- Job: keeps a field robot's battery from jumping up or sliding fore and aft, yet lets it be drawn out sideways.
- Datum: the steel floor's top, under the battery's middle.
- Battery: 6 kg, 175 mm fore and aft, 292 mm across, 108 mm high, top edges rounded 4 mm. It stands 20 mm above the floor on two runners, 20 mm wide, centred 60 mm ahead of and behind the middle.
- It goes in from the right. Two sockets stand 8 mm up from its top, between 98 and 122 mm right of the middle once it is home.
- Room: 128 mm ahead of and behind the middle.
- Load: three times the battery's weight upward, 180 N, shared by two of these.
- Quantity: 40 a year.

A hoop over the battery holds it in both directions and leaves the sides open. I cut a 20 mm wide strip from 2 mm S235 and bend it four times into a hat. It is the floor's own steel, so the two 18 mm feet weld straight down, with no screws under the battery to work loose.

The hoop leaves 1 mm beside the battery at front and back and 1 mm above it. That lets it slide without much rattle. The inner bends have a 2 mm radius, less than the battery's 4 mm edges, so the corners do not bind.

The pair stands 60 mm left and right of the middle. The right one ends at 70 mm, and the sockets stop at 98 mm, so they never have to pass under it.

Thrown upward, the battery's stiff top bears near the hoop's corners, where its rounded edges begin, 6 mm inside the middle of each leg. Each leg takes 45 N. As tension that is only about 1 MPa, but it also bends the corner: 45 N x 6 mm on a section modulus of 13.3 mm³ gives about 20 MPa. A foot welded only at its toe, 18 mm out, would see about 60 MPa. Both are far below the 235 MPa at which S235 yields.

CAD program (OpenSCAD, mm):

```openscad
// Battery strap. A hoop on the floor, under which the battery slides.
//
// x points forward, and z = 0 is the floor's top. The origin lies under the strap's own middle, 60 mm left or right of the battery's.

$fn = 96;

TUBE = 20;
FLOOR_Z = 121;
PLATE_T = 3;
FLOOR_TOP = FLOOR_Z + PLATE_T;
BATTERY = [175, 292, 108];
BATTERY_Z = FLOOR_TOP + TUBE;
STRAP_W = 20;
STRAP_T = 2;
STRAP_FOOT = 18;
STRAP_PLAY = 1;

half = STRAP_T / 2;
side = BATTERY[0] / 2 + STRAP_PLAY + half;
top = BATTERY_Z - FLOOR_TOP + BATTERY[2] + STRAP_PLAY + half;
margin = 10;  // spare material around the section, trimmed off at the feet

// A rectangle symmetric about u = 0, from v = low to v = high.
module band(half_width, low, high) {
    translate([-half_width, low])
        square([2 * half_width, high - low]);
}

// Everything below the strap's upper skin, with inner bend radius r.
module below_skin(t, r) {
    offset(r = -r) offset(delta = r)
        offset(r = r + t) offset(delta = -(r + t))
            union() {
                band(side + STRAP_FOOT + margin, -margin, t);
                band(side + half, -margin, top + half);
            }
}

// The section of the folded sheet, t thick, with inner bend radius r.
module hat(t, r) {
    intersection() {
        difference() {
            below_skin(t, r);
            offset(r = -t) below_skin(t, r);
        }
        band(side + STRAP_FOOT, -margin / 2, top + margin);
    }
}

rotate([90, 0, 0])
    linear_extrude(height = STRAP_W, center = true)
        hat(STRAP_T, STRAP_T);
```
